- Job: the pivot on which a mower's knife swings under a rotating carrier. Two per mower, 400 a year.
- Datum: the carrier's underside. The bolt's axis is 300 mm from the centre of rotation, at 2,010 rpm.
- The carrier is 10 mm thick with a 20 mm hole, chamfered 0.8 mm underneath.
- The knife is 6 mm thick with a 28.4 mm hole, not chamfered, and hangs 0.5 mm under the carrier. It must swing freely. Toward its tip it is cranked down 10 mm. It weighs 0.48 kg, with its centre of gravity 64 mm from the pivot and 8.4 mm below the datum.
- Above the carrier: a 3 mm washer and an M16 locknut, 19.6 mm high. The deck is 39 mm above the carrier's top.
- The knives' edges cut 16.5 mm below the datum. The bolt must stay above them.
- Stones, stumps, sand and wet grass.

Spinning, the knife pulls with 0.48 × 0.364 m × 210² = 7,700 N. A 20 mm pilot in the carrier takes that, not the thread. The knife is cranked, so it pulls 8.4 mm below the shoulder and bends the bolt there with up to 7,700 × 8.4 = 65 N m, or 83 MPa on the pilot. The 13 mm thread relief would see 3.6 times as much.

The journal is 28 mm across and 6.6 long, so a 6 mm knife keeps 0.6 mm of play when the nut is tight. The corner between journal and head needs its 0.5 mm radius, but on a plain head the edge of the knife's hole would ride up it, which would take up to 0.5 mm of that play. So the radius is sunk in a recess round the journal, 1.5 mm wide and 0.6 deep, and ends 0.1 mm below the head's face. That leaves 4.4 mm of head under the recess, and the knife's full 6 mm to bear on the journal. Its mean pressure is then 7,700 / (28 × 6) = 46 MPa with sand about, so it is induction hardened to 52 HRC. The rest stays tough 42CrMo4.

The pilot is 9 mm long in a 10 mm plate, so the washer clamps the carrier. The 0.5 mm radius under the shoulder fits the hole's chamfer. The head is 44 mm across, 5 thick, with flats at 36 for a spanner. It ends 11.6 mm down, 4.9 above the cutting plane. The thread reaches 36 mm and fills the locknut.

The model, in FreeCAD:

```python
"""Knife bolt. Its shoulder seats on the carrier at z = 0 and its pilot takes the knife's pull; the knife swings on the journal."""

import FreeCAD as App
import Part
from FreeCAD import Vector

LEAD_IN = 0.5
PLATE = 10  # the carrier's thickness
KNIFE_T = 6
JOURNAL_D, JOURNAL_L, KNIFE_PILOT, KNIFE_HEAD_D, KNIFE_HEAD_T, KNIFE_FLATS, KNIFE_BOLT_L = 28, KNIFE_T + 0.6, 20, 44, 5, 36, 36


def rims(shape, *spots):
    """The round edges of a turned piece at (diameter, z)."""
    return [e for e in shape.Edges if isinstance(e.Curve, Part.Circle) for d, z in spots if abs(2 * e.Curve.Radius - d) < 0.005 and abs(e.Curve.Center.z - z) < 0.005]


KNIFE_RELIEF = (13, PLATE - 1, PLATE + 2)  # the thread's undercut: diameter, from, to
RECESS_D, RECESS_DEPTH = 31, 0.6  # in the head, round the journal; it sinks the corner's radius clear of the knife's hole

root, pilot_end, thread = KNIFE_RELIEF
steps = [(KNIFE_HEAD_D, -JOURNAL_L - KNIFE_HEAD_T, -JOURNAL_L), (JOURNAL_D, -JOURNAL_L, 0), (KNIFE_PILOT - 0.04, 0, pilot_end), (root, pilot_end, thread), (16, thread, KNIFE_BOLT_L)]
cylinders = [Part.makeCylinder(d / 2, end - start, Vector(0, 0, start)) for d, start, end in steps]
bolt = cylinders[0].multiFuse(cylinders[1:])

recess_floor = Vector(0, 0, -JOURNAL_L - RECESS_DEPTH)
recess = Part.makeCylinder(RECESS_D / 2, RECESS_DEPTH, recess_floor).cut(Part.makeCylinder(JOURNAL_D / 2, RECESS_DEPTH, recess_floor))
bolt = bolt.cut(recess).removeSplitter()

bolt = bolt.makeChamfer(1.5, rims(bolt, (KNIFE_HEAD_D, steps[0][1]), (16, KNIFE_BOLT_L)))
bolt = bolt.makeChamfer(LEAD_IN, rims(bolt, (steps[2][0], pilot_end)))
bolt = bolt.makeFillet(0.5, rims(bolt, (JOURNAL_D, -JOURNAL_L - RECESS_DEPTH), (steps[2][0], 0)))

flats = Part.makeBox(KNIFE_FLATS, 2 * KNIFE_HEAD_D, 3 * KNIFE_BOLT_L, Vector(-KNIFE_FLATS / 2, -KNIFE_HEAD_D, -1.5 * KNIFE_BOLT_L))
bolt = bolt.common(flats)

result = bolt
Part.show(result)
```
